An intermediate belt shaft in a robot arm runs in two ball bearings. Their inner rings must be clamped in one stack with the right distance between them.

- Shaft: 12 mm.
- Bearings: a 6201 below, its inner ring 18.4 mm outside, and a 6001 above, 17.1 mm outside. Their facing sides are 17 mm apart.
- One M5 screw of class 12.9 in the shaft's end clamps the stack, with up to about 10 kN.
- The part turns with the shaft and must touch no standing ring or seal.
- Its ends must be square, or they tilt the bearings.
- 600 a year.

This is a plain sleeve, turned and parted off free-cutting steel bar and then faced to 17 mm, because length and squareness are all that the bearings feel.

The outside is 16 mm, smaller than both inner rings, so the sleeve presses only on parts that turn with it. The 12.2 mm bore slides over the shaft; the clamped faces hold the sleeve, so it needs no fit there.

The chamfers of 0.3 mm keep burrs off the bearing faces but narrow the sleeve's ends to a ring from 12.8 to 15.4 mm. The rounded bore corner of the 6201's inner ring, 0.6 to 1 mm, takes away more: at worst the contact runs from 14 to 15.4 mm, 32 mm². At 10 kN that is about 309 MPa. The bar must therefore be cold-drawn: this steel then yields only at about 375 MPa or more, and carries it. Blackening is enough protection inside a covered arm.

CAD program (build123d, mm):

```python
"""Inner spacer."""

import math
from typing import NamedTuple
from build123d import *

PITCH = {3: 0.5, 4: 0.7, 5: 0.8, 6: 1, 8: 1.25, 10: 1.5, 12: 1.75, 14: 1, 16: 1.5, 22: 1.5, 36: 1.5}
COUNTERSINK = 6.72  # ISO 10642 M3


class Round(NamedTuple):
    """A round piece along z: where it starts, and (diameter, z of its end) for each step outside and inside."""
    start: float
    outside: list
    inside: list = []
    edge: float = 0.5  # lead-in chamfer on every edge


CHASSIS_TOP = 486
IDLER_D = 12
IDLER_SHOULDER = 16
LOWER_BEARING = (32, 10, 18.4)
UPPER_BEARING = (28, 8, 17.1)
HOLDER_BOTTOM = -17
HOLDER_TOP = 18
BEARING_Z = (CHASSIS_TOP + HOLDER_BOTTOM, CHASSIS_TOP + HOLDER_TOP - UPPER_BEARING[1])
SPACER_LENGTH = BEARING_Z[1] - BEARING_Z[0] - LOWER_BEARING[1]
SPACER = Round(0, [(IDLER_SHOULDER, SPACER_LENGTH)], [(IDLER_D + 0.2, SPACER_LENGTH)], 0.3)


def polygon(points, plane=Plane.XY):
    """A face through (x, y) or (x, y, radius of that corner)."""
    with BuildSketch(plane) as sketch:
        Polygon(*[p[:2] for p in points], align=None)
        for p in points:
            if len(p) > 2:
                fillet(sketch.vertices().sort_by_distance((*p[:2], 0))[0], p[2])
    return sketch.sketch


def hole_section(holes):
    """(r, depth) round half of one hole."""
    r, depth = holes.d / 2, holes.depth
    if holes.kind == "tapped blind":
        core, end = r - PITCH[holes.d] / 2, depth + 2 * PITCH[holes.d]
        return [(0, 0), (r, 0), (r, depth), (core, depth), (core, end), (0, end + 0.6 * core)]
    if holes.kind == "countersunk":
        return [(0, 0), (COUNTERSINK / 2, 0), (r, COUNTERSINK / 2 - r), (r, depth), (0, depth)]
    if holes.head:
        return [(0, -0.5), (holes.head[0] / 2, -0.5), (holes.head[0] / 2, holes.head[1]), (r, holes.head[1]), (r, depth), (0, depth)]
    return [(0, 0), (r, 0), (r, depth), (0, depth)]


def drill(*patterns):
    for holes in patterns:
        with BuildPart(mode=Mode.PRIVATE) as tool:
            revolve(polygon(hole_section(holes), Plane.XZ), Axis.Z)
        add([Plane(p, z_dir=holes.way).location * tool.part for p in holes.mouths], mode=Mode.SUBTRACT)


def contour(piece, inside=False):
    """(r, z) along one side of a round piece, upward, with its chamfers; a third number is the radius of a blend that ends there."""
    rows, sign, points, z = piece.inside if inside else piece.outside, -1 if inside else 1, [], piece.start
    for k, (d, top, *blend) in enumerate(rows):
        low = sign * (d - rows[k - 1][0]) / 2 if k else math.inf
        high = sign * (d - rows[k + 1][0]) / 2 if k + 1 < len(rows) else math.inf if top == piece.outside[-1][1] else -1
        c0, c1 = (min(piece.edge, 0.6 * step) if step > 0.1 else 0 for step in (low, high))
        points += [(d / 2 - sign * c0, z), (d / 2, z + c0)] if c0 else [(d / 2, z)]
        points += [(d / 2, top - blend[0]), (d / 2 + blend[0], top, blend[0])] if blend else [(d / 2, top - c1), (d / 2 - sign * c1, top)] if c1 else [(d / 2, top)]
        z = top
    return points


def turn(piece, mode=Mode.ADD):
    outside, inside, top = contour(piece), contour(piece, True), piece.outside[-1][1]
    floor = inside[-1][1] if inside else piece.start
    points = outside + ([(0, top), (0, floor)] if floor < top else []) + inside[::-1]
    with BuildSketch(Plane.XZ) as section:
        with BuildLine():
            for a, b in zip(points, points[1:] + points[:1]):
                RadiusArc(a[:2], b[:2], b[2]) if len(b) > 2 else Line(a[:2], b[:2])
        make_face()
    revolve(section.sketch, Axis.Z, mode=mode)


def round_piece(piece, *patterns):
    with BuildPart() as part:
        turn(piece)
        drill(*patterns)
    return part.part


result = round_piece(SPACER)
```
